- Job: the visible middle layer of a micro servo's case; it holds the motor, position sensor and lower bearing. 50,000 a year.
- Datum: body centre in plan; y along the body, z up from the floor that the servo stands on. Covers meet it at z = 4.2 and 15.3. It passes a 23.3 × 12.4 mm cut-out.
- Motor: 10 mm round with two flats, 8 mm apart in y, corners between flat and round 1 mm in radius, axis y = -5.75, front face z = 14.8, 2.97 mm bush above.
- Sensor: 8.4 mm square, corners 2.1 mm in radius, axis y = 5.5, top z = 12.6.
- Bearing: 6 × 2.5 mm, axis y = 5.5, top z = 15.7; only its outer ring may be touched. Load 21 N.
- Gear pin: 1 mm, y = -0.5, down to z = 13.95; a gear rests at z = 15.85.
- Top cover's opening: round-ended, 10.1 × 21.1 mm. Bottom cover's: 10.3 × 21.2 mm, with corner posts beyond x = ±3.42.
- Screws: 1.2 mm at (±4.7, ±10.15).
- Lead grommet: 5.4 × 2.5 mm slot, +y end, centre z = 3.3.
- Bright metallic blue that cannot flake; carries motor heat.

Bright blue that cannot flake means dyed anodising, and casting alloys take that badly, so the case is milled from 6061 bar in two set-ups: deck from above, cavity from below.

The motor sets the side walls: 10 mm plus 0.12 mm a side for glue leaves 0.88 mm each in a 12 mm body. Pocket corners are 2.1 mm in radius, so a 4 mm cutter can reach the motor seat, 10.6 mm deep. Flat sides on the pocket take the motor's reaction torque.

The bearing seat is 5.99 mm for a light press. A 4.4 mm hole in its floor keeps the inner ring free. The pin's hole is 1.02 mm, so the pin slides in, and a 2.2 mm boss lifts the gear 0.15 mm off the deck.

The deck stands 0.4 mm proud and locates the top cover with 0.06 mm a side. Two tongues, 0.6 mm long, do the same for the bottom cover, between its posts.

The part in FreeCAD (millimetres):

```python
"""Middle case."""

import math
import FreeCAD as App
import Part
from FreeCAD import Vector

LENGTH, WIDTH, CORNER_R = 22.9, 12, 0.8
LOW_SEAM_Z = 4.2
HIGH_SEAM_Z = 15.3
PILOT_PLAY = 0.06  # a side, between the middle case and each cover
LEAD_IN = 0.15
SEAT_PRESS = 0.01
STAGE_1_MODULE, STAGE_1_PINION, STAGE_1_WHEEL = 0.15, 11, 59
STAGE_4_MODULE, STAGE_4_PINION, STAGE_4_WHEEL = 0.3, 9, 31
OUTPUT_Y = 5.5
PIN_Y = OUTPUT_Y - STAGE_4_MODULE * (STAGE_4_PINION + STAGE_4_WHEEL) / 2
MOTOR_Y = PIN_Y - STAGE_1_MODULE * (STAGE_1_PINION + STAGE_1_WHEEL) / 2
LOWER_BEARING = (1.5, 6, 2.5)  # 601X, static rating 98 N: it takes the push that fits a horn
PIN_D = 1
PIN_PLAY = 0.02
MOTOR_D = 10
MOTOR_FLATS = 8
MOTOR_LENGTH = 12
MOTOR_BUSH_D = 3
POT_SIDE = 8.4
SCREW_X = 4.7
SCREW_Y = 10.15
SCREW_WAY_D = 1.4
SCREW_PLACES = [(i * SCREW_X, j * SCREW_Y) for j in (-1, 1) for i in (-1, 1)]
SPIGOT_HEIGHT, BOSS_D, BOSS_HEIGHT, TONGUE_HEIGHT = 0.4, 2.2, 0.15, 0.6
POCKET_R, MOTOR_PLAY, POT_PLAY = 2.1, 0.12, 0.08  # each play is a side, and takes the glue
CAVITY_Z, POT_SEAT_Z, MOTOR_SEAT_Z = 11.9, 12.6, 14.8
SPINDLE_WAY_D = 4.4
PIN_SEAT_DEPTH = 2.3
SEAM_CHAMFER = 0.15
DECK_Z = HIGH_SEAM_Z + SPIGOT_HEIGHT
CAVITY_END = -MOTOR_Y + MOTOR_FLATS / 2 + MOTOR_PLAY
GEAR_1_Z = DECK_Z + BOSS_HEIGHT
FILM = 0.1
GEAR_ROOM_D = 10.1
BASE_ROOM_LENGTH = 21.2
POST_R = 1.28
TONGUE_WIDTH = 2 * (SCREW_X - POST_R - PILOT_PLAY)
TONGUE_END = BASE_ROOM_LENGTH / 2 - PILOT_PLAY
BOARD_TOP_Z = MOTOR_SEAT_Z - MOTOR_LENGTH - FILM
CORE_D = 1.2
LEAD_Z = BOARD_TOP_Z + CORE_D / 2
NECK_WIDTH, NECK_HEIGHT, NECK_SQUEEZE = 5.4, 2.8, 0.3
NOTCH_HEIGHT = NECK_HEIGHT - NECK_SQUEEZE


def arc(a, b, c):
    return Part.Arc(a, b, c).toShape()


def line(a, b):
    return Part.LineSegment(a, b).toShape()


def motor_outline(corner_r, play=0.0, stretch=0.0):
    """The flat-sided section of the motor, grown by play and drawn out along y by stretch."""
    r = MOTOR_D / 2 + play
    flat = MOTOR_FLATS / 2 + play
    mid_y = stretch / 2
    # Centre of the corner arc, seen from the centre of the round side
    cy = flat - corner_r
    cx = math.sqrt((r - corner_r) ** 2 - cy ** 2)
    a = math.atan2(cy, cx)
    b = (a + math.pi / 2) / 2

    def pair(x, y):
        return Vector(x, y, 0), Vector(x, -y, 0)

    top, bottom = pair(cx, mid_y + flat)
    top_mid, bottom_mid = pair(cx + corner_r * math.cos(b), mid_y + cy + corner_r * math.sin(b))
    top_side, bottom_side = pair(r * math.cos(a), mid_y + r * math.sin(a))
    if stretch:
        top_round, bottom_round = pair(r * math.cos(a / 2), mid_y + r * math.sin(a / 2))
        top_end, bottom_end = pair(r, mid_y)
        side = [
            arc(top_side, top_round, top_end),
            line(top_end, bottom_end),
            arc(bottom_end, bottom_round, bottom_side),
        ]
    else:
        side = [arc(top_side, Vector(r, 0, 0), bottom_side)]
    right = [arc(top, top_mid, top_side)] + side + [arc(bottom_side, bottom_mid, bottom)]
    left = [e.rotated(Vector(0, 0, 0), Vector(0, 0, 1), 180) for e in right]
    edges = right + [line(bottom, -top)] + left + [line(-bottom, top)]
    return Part.Face(Part.Wire(edges))


def rounded_box(width, length, height, corner_r, y, z):
    """A box centred on (0, y) that stands on z, with its upright edges rounded."""
    box = Part.makeBox(width, length, height, Vector(-width / 2, y - length / 2, z))
    return box.makeFillet(corner_r, [e for e in box.Edges if e.BoundBox.ZLength > height / 2])


def edges_at(shape, z):
    return [e for e in shape.Edges if abs(e.CenterOfMass.z - z) < 1e-5]


def through_hole(x, y, d):
    return Part.makeCylinder(d / 2, 2 * HIGH_SEAM_Z, Vector(x, y, 0))


def countersunk_hole(y, z, radius, sink_radius, depth):
    """A hole down from z with a 90 degree countersink."""
    place, down = Vector(0, y, z), Vector(0, 0, -1)
    hole = Part.makeCylinder(radius, depth, place, down)
    return hole.fuse(Part.makeCone(sink_radius, 0, sink_radius, place, down))


case = rounded_box(WIDTH, LENGTH, HIGH_SEAM_Z - LOW_SEAM_Z, CORNER_R, 0, LOW_SEAM_Z)
case = case.makeChamfer(SEAM_CHAMFER, edges_at(case, LOW_SEAM_Z))

# The gear deck is the spigot that locates the top cover
spigot_r = GEAR_ROOM_D / 2 - PILOT_PLAY
p1 = Vector(spigot_r, -OUTPUT_Y, HIGH_SEAM_Z)
p2 = Vector(spigot_r, OUTPUT_Y, HIGH_SEAM_Z)
p3 = Vector(-spigot_r, OUTPUT_Y, HIGH_SEAM_Z)
p4 = Vector(-spigot_r, -OUTPUT_Y, HIGH_SEAM_Z)
slot = Part.Wire([
    line(p1, p2),
    arc(p2, Vector(0, OUTPUT_Y + spigot_r, HIGH_SEAM_Z), p3),
    line(p3, p4),
    arc(p4, Vector(0, -OUTPUT_Y - spigot_r, HIGH_SEAM_Z), p1),
])
spigot = Part.Face(slot).extrude(Vector(0, 0, SPIGOT_HEIGHT))
spigot = spigot.makeChamfer(LEAD_IN, edges_at(spigot, DECK_Z))
case = case.fuse(spigot)
case = case.fuse(Part.makeCylinder(BOSS_D / 2, BOSS_HEIGHT, Vector(0, PIN_Y, DECK_Z)))

# Two tongues locate the bottom cover; the notch for the grommet divides the rear one
for y in (-TONGUE_END, CAVITY_END):
    case = case.fuse(Part.makeBox(
        TONGUE_WIDTH, TONGUE_END - CAVITY_END, TONGUE_HEIGHT,
        Vector(-TONGUE_WIDTH / 2, y, LOW_SEAM_Z - TONGUE_HEIGHT)))
case = case.cut(Part.makeBox(
    NECK_WIDTH, LENGTH / 2, NOTCH_HEIGHT,
    Vector(-NECK_WIDTH / 2, LENGTH / 4, LEAD_Z - NOTCH_HEIGHT / 2)))

# Cavity, and the keyed seats of motor and potentiometer
cavity = motor_outline(POCKET_R, MOTOR_PLAY, -2 * MOTOR_Y).extrude(Vector(0, 0, CAVITY_Z - LOW_SEAM_Z))
case = case.cut(cavity.translated(Vector(0, 0, LOW_SEAM_Z)))
motor_seat = motor_outline(POCKET_R, MOTOR_PLAY).extrude(Vector(0, 0, MOTOR_SEAT_Z - CAVITY_Z))
case = case.cut(motor_seat.translated(Vector(0, MOTOR_Y, CAVITY_Z)))
pot_room = POT_SIDE + 2 * POT_PLAY
case = case.cut(rounded_box(pot_room, pot_room, POT_SEAT_Z - CAVITY_Z, POCKET_R, OUTPUT_Y, CAVITY_Z))

# Bores of the three axes
case = case.cut(through_hole(0, MOTOR_Y, MOTOR_BUSH_D))
case = case.cut(countersunk_hole(
    OUTPUT_Y, DECK_Z, (LOWER_BEARING[1] - SEAT_PRESS) / 2, LOWER_BEARING[1] / 2 + LEAD_IN, LOWER_BEARING[2]))
case = case.cut(through_hole(0, OUTPUT_Y, SPINDLE_WAY_D))
case = case.cut(countersunk_hole(
    PIN_Y, GEAR_1_Z, (PIN_D + PIN_PLAY) / 2, PIN_D / 2 + LEAD_IN, PIN_SEAT_DEPTH))
for x, y in SCREW_PLACES:
    case = case.cut(through_hole(x, y, SCREW_WAY_D))

result = case.removeSplitter()
Part.show(result)
```
